We need a tyre for a free-running wheel on a pool robot. It must roll quietly on tile and liner, grip when the robot curves, and come off for replacement.

The finished wheel is 150 mm in diameter. Z runs outward from the wheel's thrust face, in mm. The rim's bed is 127 diameter from Z 4.4 to 39.8, with a flange 1.5 high at each side. Two opposite keys across the bed, 2.5 wide and 3 high, run from Z 4 to 34. The tyre has the room from Z 2 to 43.

Each wheel carries about 25 N on the deck and only a few newtons under water. No drive torque. Chlorinated water to 35 °C, and summers in the sun. 80,000 a year, no adhesive.

EPDM stands up to chlorine and sun. I compression-mould it as a solid ring that strips off its core.

Without adhesive, stretch has to hold it. The bore is 124.2 mm on a 127 mm bed, about 2% of stretch, and the inner profile drops between the rim's flanges so it can't walk sideways. Two grooves over the keys stop it creeping round. They are open at the inner edge, so the tyre slides on from outside.

The tread is crowned: as moulded, it is 147.6 mm across at Z 27, falling to 142 at the outer shoulder and 138 at the inner. So it rolls on a narrow band.

The crown is moulded smaller than the wheel's 150 mm because the rim lifts the bore by 1.4 mm and the crown by about 1.2. Moulded at 150, the finished wheel would measure about 152.4; from 147.6 it comes to 147.6 + 2 × 1.2 = 150 mm.

Fifteen scallops are cut into each shoulder, staggered between the two sides so that the rubber is never thin right across. The outer ones are about 3 mm deep and give edges for grip; the inner ones are 1 to 1.5 mm. The outer ones run on past the crown to Z 23, so they break the rolling band with fifteen gaps about 10 mm wide. A wheel of this size sinks less than 0.2 mm into such a gap (5² / 150 = 0.17).

The model, in build123d:

```python
"""Tyre. A crowned tread with two staggered rows of scallops: deep at the outer edge, shallow at the inner."""

from build123d import *

WHEEL_R = 73.8                                # the crown as moulded; the rim stretches it to 75
TYRE_IN, TYRE_CROWN, TYRE_OUT, TYRE_IN_R, TYRE_OUT_R = 2, 27, 43, 69, 71
SCALLOPS, SCALLOP_W, SCALLOP_L, SCALLOP_R, SCALLOP_IN_R = 15, 22, 21, 66.3, 67
RIM_R = 63.5
RIM_FLANGE = 1.5
TYRE_STRETCH = 1.4
TYRE_KEY_W, TYRE_KEY_H, TYRE_KEY_END = 2.5, 3, 34
HALF_TURNS = [Rot(0, 0, 0), Rot(0, 0, 180)]
AXES = {"X": Axis.X, "Y": Axis.Y, "Z": Axis.Z}


def outline(points):
    """A face through the points; a point with a third entry is the middle of an arc."""
    with BuildSketch() as face:
        with BuildLine():
            ring = [*points, points[0]]
            for k, point in enumerate(points):
                if len(point) == 3:
                    continue
                if len(ring[k + 1]) == 3:
                    ThreePointArc(point, ring[k + 1][:2], ring[k + 2])
                else:
                    Line(point, ring[k + 1])
        make_face()
    return face.sketch


def turned(points, axis="Z"):
    """A body of revolution from (radius, height) points; its seam lies on -Y or below."""
    plane, about = {"Z": (Plane((0, 0, 0), (0, -1, 0), (-1, 0, 0)), Axis.Z), "X": (Plane((0, 0, 0), (0, -1, 0), (0, 0, 1)), Axis.X),
                    "Y": (Plane((0, 0, 0), (0, 0, -1), (1, 0, 0)), Axis.Y)}[axis]
    with BuildPart() as body:
        revolve(plane * outline(points), about)
    return body.part


def prism(points, axis, start, end):
    """An outline drawn along an axis: (y, z) along X, (x, z) along Y, (x, y) along Z."""
    plane = {"X": Plane.YZ.offset(start), "Y": Plane.XZ.offset(-start), "Z": Plane.XY.offset(start)}[axis]
    with BuildPart() as body:
        extrude(plane * outline(points), end - start, dir=AXES[axis].direction)
    return body.part


def block(length, width, low, high):
    return Solid.make_box(length, width, high - low, Plane((-length / 2, -width / 2, low)))


def both(shape):
    """The shape, and its copy half a turn round the wheel's axis."""
    return [turn * shape for turn in HALF_TURNS]


def around(shape, count, axis="Z", first=0):
    return [shape.rotate(AXES[axis], first + k * 360 / count) for k in range(count)]


def rim_line(less=0):
    """The tyre's bed between the rim's two flanges, as (r, z)."""
    bed, flange = RIM_R - less, RIM_R - less + RIM_FLANGE
    return [(flange, TYRE_IN), (flange, TYRE_IN + 2), (bed, TYRE_IN + 2.4), (bed, TYRE_OUT - 3.2), (flange, TYRE_OUT - 2.8), (flange, TYRE_OUT - 2)]


def tyre_keys(low, less=0):
    """Two keys across the tyre's bed, or their grooves."""
    return both(Pos(RIM_R - less + TYRE_KEY_H / 2 - 0.5, 0) * block(TYRE_KEY_H + 1, TYRE_KEY_W, low, TYRE_KEY_END))


def scallop(edge, inward):
    """A notch in the tread that starts at one edge of the tyre, without its floor."""
    tip = edge + inward * SCALLOP_L
    return prism([(-SCALLOP_W / 2, edge), (-5, tip - inward * 3.5), (0, tip, "arc"), (5, tip - inward * 3.5), (SCALLOP_W / 2, edge)], "X", RIM_R, WHEEL_R + 2)


shoulder = lambda r, z: (WHEEL_R - (WHEEL_R - r) / 4, (TYRE_CROWN + z) / 2, "arc")
outer, inner = (TYRE_OUT_R, TYRE_OUT - 1), (TYRE_IN_R, TYRE_IN + 1)
tread = [(TYRE_OUT_R - 1, TYRE_OUT), outer, shoulder(*outer), (WHEEL_R, TYRE_CROWN), shoulder(*inner), inner, (TYRE_IN_R - 2.5, TYRE_IN)]
with BuildPart() as tyre:
    add(turned([*rim_line(TYRE_STRETCH), (RIM_R - TYRE_STRETCH + RIM_FLANGE, TYRE_OUT), *tread]))
    add(tyre_keys(TYRE_IN, TYRE_STRETCH), mode=Mode.SUBTRACT)
    for edge, inward, floor_r, first in ((TYRE_OUT + 1, -1, SCALLOP_R, 0), (TYRE_IN - 1, 1, SCALLOP_IN_R, 180 / SCALLOPS)):
        past = edge + inward * (SCALLOP_L + 1)
        floor = turned([(0, edge - inward), (floor_r, edge - inward), (WHEEL_R - 3.4, (edge + past) / 2), (WHEEL_R - 1, past), (0, past)])
        add(around(scallop(edge, inward) - floor, SCALLOPS, first=first), mode=Mode.SUBTRACT)

result = tyre.part
```
